On the right side of a floor scrubber a lowered wiper keeps dirty water from escaping sideways and leads it to the suction bar. This is its lip.

It is clamped to the outside of a steel carrier, under a strip of the same outline. Seen from above, the carrier runs 365 mm straight back, then turns inward by 36° over a 12 mm radius for another 43 mm. It is 57 mm high, and when the wiper rests on its lower stops, its lower edge is 21 mm above the floor. Three M5 screws pass through it 29 mm above that edge, at 50, 176 and 305 mm from its front end.

The wiper falls by its own weight, about 11 N. Floors carry detergent and oil. As the lip wears, a fitter must be able to reset it by 6 mm. 1,000 a year.

Oil on the floor rules out natural rubber, so the lip is NBR. It is die cut flat from 3 mm sheet, and the clamp bends it round the carrier's corner; a moulded corner would need a tool for nothing.

The blank is about 408 mm long and 79 mm high. Its top is flush with the carrier. At the bottom 22 mm hangs free, which takes the edge 0.9 mm below floor level. The wiper therefore stands on its lip, up to 0.9 mm above its stops, and its 11 N keep the edge in contact. That is too little to fold it: at 60 Shore A (E about 3.6 MPa) the lip buckles at about π² × 3.6 × (408 × 3³ / 12) / (4 × 22²) = 17 N. Dragged sideways in a turn, it lays over slightly, until the stops take the weight.

The three holes are upright slots, 5.5 mm wide and 11.5 mm long. A new lip hangs with the screws at the slots' lower ends. Loosen them, and it can slide down 6 mm as it wears.

CAD program (OpenSCAD, mm):

```openscad
/* Right wiper blade, drawn with the wiper raised by 40: z = 0 is the floor, and -y is ahead.
   The carrier's front end is at y = -380, its lower edge at z = 61. */

$fn = 96;
eps = 0.1;

FRAME_T = 3;
WIPER_BEND = 0.9;
BLADE_SET = 6;
WIPER_DROP = 40;
WIPER_Z = [61, 118];
WIPER_GUIDE_X = 349;
BLADE_T = 3;
WIPER_X = WIPER_GUIDE_X + 0.5;
WIPER_LINE = [[WIPER_X + FRAME_T, -380], [WIPER_X + FRAME_T, -15], [327, 20]];  // the carrier's outer face from above, on the left side; the blade is mirrored at the end
WIPER_R = 12;  // the line's bend
WIPER_SCREWS = [for (y = [-330, -204, -75]) [WIPER_X + FRAME_T, y, 90]];
SLOT_W = 5.5;

// The sheet from above: its inner face runs along the line.
module blade_profile(t) {
    corner = WIPER_LINE[1];
    end = WIPER_LINE[2];
    turn = atan2(corner.x - end.x, end.y - corner.y);
    centre = corner - WIPER_R * [1, tan(turn / 2)];
    steps = 16;

    polygon([
        WIPER_LINE[0],
        WIPER_LINE[0] + [t, 0],
        for (k = [0 : steps])
            centre + (WIPER_R + t) * [cos(turn * k / steps), sin(turn * k / steps)],
        end + t * [cos(turn), sin(turn)],
        end,
        for (k = [steps : -1 : 0])
            centre + WIPER_R * [cos(turn * k / steps), sin(turn * k / steps)]
    ]);
}

// Upright slots that let the blade be set lower as it wears.
module blade_slots(screws) {
    for (p = screws)
        hull()
            for (dz = [0, BLADE_SET])
                translate(p + [-eps, 0, dz])
                    rotate([0, 90, 0])
                        cylinder(d = SLOT_W, h = BLADE_T + 2 * eps);
}

module left_wiper_blade() {
    z0 = WIPER_DROP - WIPER_BEND;
    difference() {
        translate([0, 0, z0])
            linear_extrude(height = WIPER_Z[1] - z0)
                blade_profile(BLADE_T);
        blade_slots(WIPER_SCREWS);
    }
}

mirror([1, 0, 0])
    left_wiper_blade();
```
